A robot arm stands on this plate, which caps a welded pedestal inside a sheet-metal cabinet. Datum: centre of the arm's mounting face, x forward, z up; mm.

- Arm foot: 260 square, corners R20. Eight M12 bolts on a 284 circle, 7.5° either side of each diagonal, reach 20 below the face. Two 8 mm dowels at (112, 112) and (-112, -112), 14 deep.
- Centre: cable plugs of 40 pass; a tube flange of 77 with screws lies just above.
- Four legs, 100 square, below at (±140, ±140).
- Cabinet's inner faces: y ±214, x 230, front corners chamfered 28.8.
- Front roof sheet lies on top; M5 screws at x -215, 0, 180, y ±172.
- Rear roof, underside z 0, begins at x -274; an 18 x 3 foam strip, squeezed to 2, seals it from below.
- Loads: 2,750 N m tilting; 3,700 N m about z in a crash.
- 200 yearly.

The arm needs a flat, stiff face, but the pedestal below it is a weldment that pulls as it cools. So I laser-cut the plate from 25 mm S235, weld it on, and only then mill the arm's place.

That place is 266 square and 0.5 deep, which leaves 24.5 mm: enough for the bolts' 20 mm of thread. The worst tilting moment puts about 2 x 2,750 / (8 x 0.142) = 4.8 kN on one M12, a light load. The dowels sit in blind reamed holes, so they can't drop through.

The outline stays 1 mm inside the cabinet's skins. At the rear the plate runs on 20 mm past the front roof's edge as a ledge. A step milled there to z -2 carries the foam strip and sets its squeeze.

The 110 mm hole in the middle clears plugs, tube flange and screw heads.

CAD program (CadQuery, mm):

```python
"""Top plate. Here z = 0 is the floor, and the arm's mounting face lies at MOUNT_Z."""

import math
import cadquery as cq

DRILL_POINT = 140
MOUNT_Z = 1040
TOP_PLATE, TOP_SKIM, TOP_PLATE_HOLE = 24.5, 0.5, 110
ROOF_LEDGE, ROOF_SEAL, ROOF_SEAL_GAP = 20, (18, 3), 2  # the top plate runs on under the rear roof, with a foam strip on it
SKIN, SEAM_GAP = 2, 2
CABINET_SEAM = -273
CABINET_FRONT = 232
CABINET_HALF = 216
BEVEL = 30
FOOT = 260
FOOT_CORNER = 20
FOOT_CIRCLE = 284
FOOT_SPREAD = 7.5
DOWEL = 8
DOWEL_AT = 112
DOWEL_DEEP = 14


def tip(d, point=DRILL_POINT):
    return d / 2 / math.tan(math.radians(point / 2))


def reamed(d, depth):
    """Blind dowel holes; the drill goes 1 deeper."""
    drill = d - 0.2
    outline = [(0, 0), (d / 2, 0), (d / 2, -depth), (drill / 2, -depth), (drill / 2, -depth - 1), (0, -depth - 1 - tip(drill))]
    return cq.Workplane("XZ").polyline(outline).close().revolve(360, (0, 0), (0, 1))


FOOT_DOWELS = [(s * DOWEL_AT, s * DOWEL_AT) for s in (-1, 1)]
TOP_SCREWS = [(x, y) for x in (-215, 0, 180) for y in (-172, 172)]


def cabinet_plan(inset, ledge=0):
    """The cabinet's outline, set in by inset, from the seam between its roofs, or from a ledge behind it, forward."""
    half, front, bevel = CABINET_HALF - inset, CABINET_FRONT - inset, BEVEL - inset * (2 - math.sqrt(2))
    side = [(CABINET_SEAM + SEAM_GAP / 2 - ledge, half), (front - bevel, half), (front, half - bevel)]
    return [(x, -y) for x, y in side] + side[::-1]


def foot_pad():
    """The milled place for the arm's foot."""
    return (
        cq.Workplane("XY", origin=(0, 0, MOUNT_Z))
        .rect(FOOT + 6, FOOT + 6)
        .extrude(TOP_SKIM)
        .edges("|Z")
        .fillet(FOOT_CORNER + 3)
    )


def roof_step():
    """The milled step on the ledge; it runs out at three sides."""
    return (
        cq.Workplane("XY", origin=(CABINET_SEAM + SEAM_GAP / 2 - ROOF_SEAL[0], 0, MOUNT_Z - ROOF_SEAL_GAP))
        .rect(2 * ROOF_SEAL[0], 2 * CABINET_HALF)
        .extrude(ROOF_SEAL_GAP + TOP_SKIM)
    )


plate = (
    cq.Workplane("XY", origin=(0, 0, MOUNT_Z - TOP_PLATE))
    .polyline(cabinet_plan(SKIN + 1, ROOF_LEDGE))
    .close()
    .extrude(TOP_PLATE + TOP_SKIM)
    .cut(roof_step())
    .cut(foot_pad())
)
plate = (
    plate.faces(">Z")
    .workplane(origin=(0, 0, 0))
    .hole(TOP_PLATE_HOLE)
    .pushPoints(TOP_SCREWS)
    .hole(5)
)
for side in (-1, 1):
    plate = (
        plate.faces(">Z")
        .workplane(origin=(0, 0, 0))
        .polarArray(FOOT_CIRCLE / 2, 45 + side * FOOT_SPREAD, 360, 4)
        .hole(12)
    )
for x, y in FOOT_DOWELS:
    plate = plate.cut(reamed(DOWEL, DOWEL_DEEP).translate((x, y, MOUNT_Z)))

result = plate
```
